Design the beam that carries a skateboard truck's axle, steers, and slides on rails. The datum is the middle of its eye, with z up the kingpin and y toward the pivot.

- Axle: steel, 204 mm long, along x at y = 21, z = 18. It is 8.2 mm thick, and 7.94 beyond x = ±62. Bearing inner rings, 12 mm across, stop at x = ±69.5.
- Bushings: 24.6 mm across, clamping the eye from both sides.
- Kingpin: 9.5 mm, tilting 20° to either side in the eye. Its tip is at z = 20.8 and must stay below the sliding face. Its 23.4 mm washer starts at z = 9.7, with a nut and socket above.
- Pivot: a round tip in an 11.6 mm cup centred on y = 34.6, z = -20. The cup's mouth is 13.6 mm wide, 5.5 mm up an axis leaning 38° from the kingpin, toward it.

A landing puts 1,500 N on each wheel, at x = ±81.5, and 2,700 N on the pivot. 60,000 a year, outdoors.

Gravity die casting in A356 gives this shape in one piece, poured round the axle so that no long bore is drilled. At x = 30 the round beam alone sees 1,500 × 51.5 / 630 = about 120 MPa. T6 metal yields near 185, as-cast metal near 90, so I rely on T6.

The beam runs behind the kingpin. Its front sweeps into a ring round the eye, with a 25.2 mm seat on each side of a 3.2 mm web. The 15 mm hole leaves about 2 mm beside the tilted kingpin.

A scoop, widening upward, clears the washer, nut and socket. An oval recess in its back wall leaves 2.5 mm of metal over the axle.

The pivot's arm grows from 11 mm at the cup's mouth toward 16 mm at its root, with webs bracing it. Each beam end has an 11.5 mm collar that touches only the bearing's inner ring. Powder coat covers all but the axle.

The model, in CadQuery:

```python
"""Hanger."""

from math import cos, hypot, radians, sin, tan
import cadquery as cq

DRAFT = 3
STEER_SLOPE = 45  # of the line from pivot to eye, against the deck
TIP_CHAMFER = 0.7
KINGPIN_TILT = 15
AXLE_D = 7.938
AXLE_L = 204
AXLE_WIRE, GROUND_X, GROUND_RAMP = 8.2, 62, 1  # the seats are ground down from the wire, from inside the casting outward
HANGER_W, END_R, END_EDGE, COLLAR_D, COLLAR_L = 139, 8.2, 1.3, 11.5, 1  # a bearing's inner ring meets the collar
AXLE_Y, AXLE_Z = 21, 18  # set back so far that 2.5 mm of metal covers the axle in the oval
SEAT_D = 25.2  # the ring stands 2.5 mm round the lower bushing and 2 round the upper
WEB, EYE_D, SEAT_H, SEAT_R = 3.2, 15, 8, 0.5
NOSE_Y, CROWN_Z = -16, 29.3  # slight flats where the gate and the riser are ground off
CROWN_SHIFT = cq.Vector(-2.2, 1.4)  # of the beam's centre, for each mm that its radius grows
BEAM_END = HANGER_W / 2 - COLLAR_L
WING_EDGE, WING_HOLLOW, WING_END = 2.5, 0.008, 46  # past WING_END the section fades into a round
GUSSET, VAULT_Y = 5, (16, 20)
SECTIONS = [
    (0, 9.6, -16.5, 2.8, -4, -5.7, 29, -11),
    (7, 9.6, -15.7, 2.8, -4, -5.7, 29, -9.5),
    (13, 9.6, -11.4, 3.2, -4, -4.7, 29, -5),
    (18, 9.6, -5, 4.2, -2.3, 0.5, 29, -2),
    (23, 9.5, 0.8, 6.5, 0.8, 6.5, 29, 0.5),
    (30, 9.4, 4.6, 10, 4.5, 9.8, 29, 3.5),
    (38, 9.3, 6.8, 13.3, 7.2, 10.3, 28.8, 6),
    (46, 9.2, 8.2, 16, 8.9, 9.8, 27.2, 8.5),
    (54, 9.1, 9.1, 18, 9.8, 9.5, 26.2, 10),
    (61, 8.8, 10, 19, 10.1, 9.5, 26.3, 10.5),
    (BEAM_END, END_R, 11.5, 19, 11, 9.5, 26.5, 11),
]
SCOOP = [(3.1, 10, 10), (4.1, 15, 12.8), (7.5, 18.5, 13.9), (12, 21, 14.2), (17, 23.5, 14.4), (22, 25.8, 14.6), (27, 27.8, 14.8), (32, 29.5, 15)]
SCOOP_EDGE = 2
OVAL_W, OVAL_H, OVAL_Y, OVAL_Z, OVAL_BEVEL = 18.5, 6.4, 15.2, AXLE_Z, 3.5  # the oval in the scoop's wall
OVAL_R = 6.6  # its face is round about the axle
PIVOT_REACH, PIVOT_TILT = 40, 38  # from the eye; its arm's angle from the kingpin
PIVOT_Y, PIVOT_Z = PIVOT_REACH * cos(radians(STEER_SLOPE - KINGPIN_TILT)), -PIVOT_REACH * sin(radians(STEER_SLOPE - KINGPIN_TILT))
PIVOT_D, ARM_D, ARM_L, ARM_R = 11, 16, 26, 2
SOCKET_MOUTH = 5.5
SLOPE = tan(radians(DRAFT))
AXLE_IN_HANGER = cq.Location(cq.Vector(0, AXLE_Y, AXLE_Z), cq.Vector(0, 1, 0), 90)
PIVOT_IN_HANGER = cq.Location(cq.Vector(0, PIVOT_Y, PIVOT_Z), cq.Vector(1, 0, 0), PIVOT_TILT)


def beam_round(radius):
    """Twenty poles, from the back over the top, whose spline is the beam's circle."""
    centre = cq.Vector(AXLE_Y, AXLE_Z) + CROWN_SHIFT * (radius - END_R)
    reach = radius * 3 / (2 + cos(radians(18)))
    return [centre + cq.Vector(reach * cos(radians(18 * k)), reach * sin(radians(18 * k))) for k in range(20)]


def hanger_section(x, radius, nose, top, under, vault, keel_y, keel_z):
    """A closed spline across the hanger: over the beam, down the wing, round its edge, through the vault and up the gusset."""
    beam = beam_round(radius)
    brow, chin, keel = cq.Vector(nose + 0.5, top), cq.Vector(nose + 0.5, under), cq.Vector(keel_y, keel_z)
    hollow = (brow + beam[7]) * 0.5 - cq.Vector(0, WING_HOLLOW * (beam[7].x - nose) ** 2)
    wing = [
        hollow,
        brow + (hollow - brow).normalized() * WING_EDGE,
        brow,
        cq.Vector(nose - 0.1, (top + under) / 2),
        chin,
        chin + cq.Vector(WING_EDGE, 0),
    ]
    gusset = [keel - cq.Vector(GUSSET, 0), *[keel + (beam[0] - keel) * part for part in (0, 0.25, 0.65)]]
    fade = (max(abs(x) - WING_END, 0) / (BEAM_END - WING_END)) ** 2
    outline = [*beam[:8], *wing, *[cq.Vector(y, vault) for y in VAULT_Y], *gusset]
    poles = [p + (q - p) * fade for p, q in zip(outline, beam)]
    # the uniform cubic spline of these poles, by its points and its slope at the start
    points = [(a + b * 4 + c) * (1 / 6) for a, b, c in zip(poles, poles[1:] + poles[:1], poles[2:] + poles[:2])]
    slope = (poles[2] - poles[0]) * 0.5
    tangent = cq.Vector(0, slope.x, slope.y)
    spline = cq.Edge.makeSpline(
        [cq.Vector(x, p.x, p.y) for p in points + points[:1]],
        tangents=[tangent, tangent],
        parameters=[float(k) for k in range(21)],
        scale=False,
    )
    return cq.Wire.assembleEdges([spline])


def oval_window():
    """The oval's recess, bevelled at 45 degrees."""
    ovals = [
        cq.Wire.makeEllipse(
            OVAL_W / 2 + out, OVAL_H / 2 + out, cq.Vector(0, OVAL_Y - out, OVAL_Z), cq.Vector(0, -1, 0), cq.Vector(1, 0, 0)
        )
        for out in (-1, OVAL_BEVEL)
    ]
    return cq.Workplane(obj=cq.Solid.makeLoft(ovals))


def hanger_casting():
    """The hanger's outside, with no room for the axle."""
    scoop = cq.Solid.makeLoft(
        [
            cq.Wire.makeEllipse(half_width, half_depth, cq.Vector(0, 0, z), cq.Vector(0, 0, 1), cq.Vector(1, 0, 0))
            for z, half_width, half_depth in SCOOP
        ]
    )
    tip = PIVOT_D / 2
    arm = (
        cq.Workplane("XZ")
        .moveTo(0, -tip)
        .threePointArc((tip * sin(radians(45)), -tip * cos(radians(45))), (tip, 0))
        .lineTo(tip, SOCKET_MOUTH)
        .lineTo(ARM_D / 2, ARM_L)
        .lineTo(0, ARM_L)
        .close()
        .revolve(360, (0, 0), (0, 1))
    )
    window = oval_window()
    oval_floor = (
        cq.Workplane("YZ", origin=(-OVAL_W, AXLE_Y, AXLE_Z))
        .circle(OVAL_R)
        .extrude(2 * OVAL_W)
        .intersect(window)
    )

    sections = [hanger_section(-x, *sizes) for x, *sizes in SECTIONS[:0:-1]] + [hanger_section(*row) for row in SECTIONS]
    hanger = cq.Workplane(obj=cq.Solid.makeLoft(sections)).faces("|X").edges().fillet(END_EDGE)
    for side in (1, -1):
        collar = cq.Solid.makeCone(
            COLLAR_D / 2 + COLLAR_L,
            COLLAR_D / 2,
            COLLAR_L,
            cq.Vector(side * BEAM_END, AXLE_Y, AXLE_Z),
            cq.Vector(side, 0, 0),
        )
        hanger = hanger.union(collar)

    # the scoop's mouth, without the edge of its floor
    mouth = cq.selectors.BoxSelector((-35, -20, SCOOP[0][0] + 0.1), (35, 20, 32), boundingbox=True)
    hanger = hanger.cut(scoop).edges(mouth).fillet(SCOOP_EDGE)

    # the arm's root, where it leaves the gusset
    root = cq.selectors.BoxSelector((-10, 10, -13), (10, 35, 3), boundingbox=True)
    hanger = hanger.union(arm.val().moved(PIVOT_IN_HANGER)).edges(root).fillet(ARM_R)

    # the eye and both bushing seats
    eye, seat, floor = EYE_D / 2, SEAT_D / 2, WEB / 2
    profile = (
        cq.Sketch()
        .polygon(
            [
                (0, 0),
                (eye, 0),
                (eye + WEB * SLOPE, floor),
                (seat, floor),
                (seat + SEAT_H * SLOPE, floor + SEAT_H),
                (0, floor + SEAT_H),
                (0, 0),
            ]
        )
        .vertices(">>Y[1]")
        .fillet(SEAT_R)
    )
    seats = cq.Workplane("XZ").placeSketch(profile).revolve(360, (0, 0), (0, 1)).mirror("XY", union=True)

    def is_seat_rim(edge):
        """Whether a free edge lies on the drafted wall of a seat."""
        return (
            edge.geomType() == "BSPLINE"
            and abs(edge.positionAt(0.5).z) > floor + 2 * SEAT_R
            and all(
                abs(hypot(p.x, p.y) - seat - (abs(p.z) - floor) * SLOPE) < 0.01
                for p in [edge.positionAt(part) for part in (0, 0.5, 1)]
            )
        )

    hanger = hanger.cut(seats).edges().filter(is_seat_rim).fillet(SEAT_R)
    hanger = hanger.cut(window).union(oval_floor)
    gate = cq.Workplane("XZ", origin=(0, NOSE_Y, 0)).rect(HANGER_W, HANGER_W).extrude(10)
    return hanger.cut(gate)


def make_axle():
    r, wire, end = AXLE_D / 2, AXLE_WIRE / 2, AXLE_L / 2
    return (
        cq.Workplane("XZ")
        .polyline(
            [
                (0, -end),
                (r, -end),
                (r, -GROUND_X),
                (wire, GROUND_RAMP - GROUND_X),
                (wire, GROUND_X - GROUND_RAMP),
                (r, GROUND_X),
                (r, end),
                (0, end),
            ]
        )
        .close()
        .revolve(360, (0, 0), (0, 1))
        .faces("|Z")
        .edges()
        .chamfer(TIP_CHAMFER)
    )


riser = cq.Workplane("XY", origin=(0, 0, CROWN_Z)).rect(HANGER_W, HANGER_W).extrude(10)
hanger = hanger_casting().cut(make_axle().val().moved(AXLE_IN_HANGER)).cut(riser)

result = hanger
```
